Each thigh of our walking robot turns about its own length on two ball bearings. The cap closes the thigh's top and holds them; we need 100 a year. Heights count from the thigh's top.

The thigh is a tube, 41.8 x 52.8 mm inside. In its upper 12 mm it narrows to 36.8 mm wide wherever it is more than 13 mm in front of or behind the middle. M3 screws come in through both sides, 7 mm down and 19.5 mm to front and back, and end 12.6 mm from the middle.

The bearings are 30 x 37 x 4 mm, lower faces at -0.8 and -20.8 mm, on a tube that hangs from the hip and ends at -24.5 mm. The hip's underside is at +6.1 mm. Below the tube, a driver with two opposite dogs, 10 mm wide, from -30 to -25 mm, brings in up to 2.7 N m without play. Between the dogs it has a round rim, 37.45 mm in diameter, which is pressed into the cap and centres the driver.

The bearings carry 28 N downward and 1.4 N m of bending.

Bearings 20 mm apart turn 1.4 N m into 70 N each, which a plastic barrel can hold if it is round. I print the cap in ABS on its collar, so that the barrel stands upright, and then bore the seats to 36.92 mm for a press fit, and the mouth below them to 37.4 mm, 0.05 mm less than the driver's rim.

The barrel is 41.4 mm outside, the most that the thigh takes with 0.2 mm play, and leaves 2.2 mm of wall round the bearings. Between the seats are two shoulders. The upper bearing stands on one and passes the robot's weight down; the lower bearing lies under the other and carries the leg when it is lifted.

Two milled slots, 9.94 mm wide, grip the 10 mm dogs. At stall each dog pushes 2.7 / 0.0394 = 69 N on about 10 mm² of wall, or 7 MPa. Four lugs, 12 mm deep, fill the thigh's narrowed corners and hold heat-set inserts for the side screws; between them the cap is only a 1.2 mm plate.

The part in build123d (millimetres):

```python
"""Thigh cap. Origin in the middle of the thigh's top. Its two bearings, 20 mm apart, take the leg's weight and bending moment."""

from build123d import *

O = Vector()
X = Vector(1, 0, 0)
Z = Vector(0, 0, 1)
FIT = 0.2
LEAD_IN = 0.5
INSERT_M3 = (3, 4, 5.7)
INSERT_ROOM = 2  # holes go this much deeper than their inserts
WALL, SKIN, SHELL = 2.4, 1.6, 1.2  # walls that seat something; plain walls of legs and frame; those of arms, trays and covers
THIGH_W = 45
THIGH_DEPTH = 56  # front to back
THIGH_BEARING, THIGH_BEARINGS_Z = (30, 37, 4), (-0.8, -20.8)  # bore, outside, width; their lower faces
THIGH_SEATS = (THIGH_BEARING[0] + 0.05, THIGH_BEARING[1] - 0.08)  # both are machined, and press
THIGH_SHOULDERS = (32, 35)  # on the tube above the upper inner ring; in the cap between the outer rings
PIVOT_END = -24.5
CAP_D, CAP_H, CAP_PLUG, CAP_COLLAR, CAP_PAD = 45, 4.2, 12, 4.1, 13  # the plug sits between four pads of thicker wall
CAP_SIZE = (THIGH_W - 2 * CAP_COLLAR, THIGH_DEPTH - 2 * SKIN)  # the room between those pads
CAP_SCREWS = [(y, -7) for y in (-19.5, 19.5)]
BARREL_D, BARREL_END = THIGH_W - 2 * (SKIN + FIT), -30  # the cap's barrel holds both bearings
DOG_SLOT = 9.94
BARREL_MOUTH = THIGH_BEARING[1] + 2 * FIT


def span(size, centre=0):
    return centre - size / 2, centre + size / 2


def block(xs, ys, zs, mode=Mode.ADD):
    """A cuboid between two values on each axis."""
    with Locations((min(xs), min(ys), min(zs))):
        Box(*(abs(b - a) for a, b in (xs, ys, zs)), align=Align.MIN, mode=mode)


def pocket(xs, ys, zs):
    block(xs, ys, zs, Mode.SUBTRACT)


def bosses(points, way, d, length, mode=Mode.ADD):
    with Locations(*[Plane(p, z_dir=way).location for p in points]):
        Cylinder(d / 2, length, align=(Align.CENTER, Align.CENTER, Align.MIN), mode=mode)


def holes(points, way, d, depth, lead_in=0):
    bosses(points, way, d, depth, Mode.SUBTRACT)
    if lead_in:
        with Locations(*[Plane(p, z_dir=way).location for p in points]):
            Cone(d / 2 + lead_in, d / 2, lead_in, align=(Align.CENTER, Align.CENTER, Align.MIN), mode=Mode.SUBTRACT)


def insert_holes(mouths, way, insert):
    holes(mouths, way, insert[1], insert[2] + INSERT_ROOM)


(upper, lower), width = THIGH_BEARINGS_Z, THIGH_BEARING[2]
seat, shoulder, free = THIGH_SEATS[1] / 2, THIGH_SHOULDERS[1] / 2, BARREL_MOUTH / 2
side, end = CAP_SIZE[0] / 2 - FIT, CAP_SIZE[1] / 2 - FIT
with BuildPart() as cap:
    with BuildSketch():  # a lug for each insert
        with GridLocations(2 * side - INSERT_M3[2] - INSERT_ROOM - 1, end + CAP_PAD + WALL, 2, 2):
            Rectangle(INSERT_M3[2] + INSERT_ROOM + 1, end - CAP_PAD - WALL)
    extrude(amount=-CAP_PLUG)
    chamfer([edge for face in cap.faces().group_by(Axis.Z)[0] for edge in face.edges()], LEAD_IN)
    block(span(2 * side), span(2 * end), (-SHELL, 0))
    bosses([O], Z, CAP_D, CAP_H)
    bosses([O], -Z, BARREL_D, -BARREL_END)
    chamfer(cap.faces().sort_by(Axis.Z)[0].edges(), LEAD_IN)
    with BuildSketch(Plane.XZ):
        Polygon((0, BARREL_END), (free, BARREL_END), (free, lower - 1), (seat, lower), (seat, lower + width), (shoulder, lower + width),
                (shoulder, lower + width + SKIN), (free, lower + width + 2 * SKIN), (free, upper - 2 * SKIN), (shoulder, upper - SKIN),
                (shoulder, upper), (seat, upper), (seat, CAP_H - LEAD_IN), (seat + LEAD_IN, CAP_H), (0, CAP_H), align=None)
    revolve(axis=Axis.Z, mode=Mode.SUBTRACT)
    pocket(span(DOG_SLOT), span(CAP_D), (BARREL_END, PIVOT_END))
    for way in (-1, 1):
        insert_holes([(way * side, y, z) for y, z in CAP_SCREWS], -way * X, INSERT_M3)

result = cap.part
```
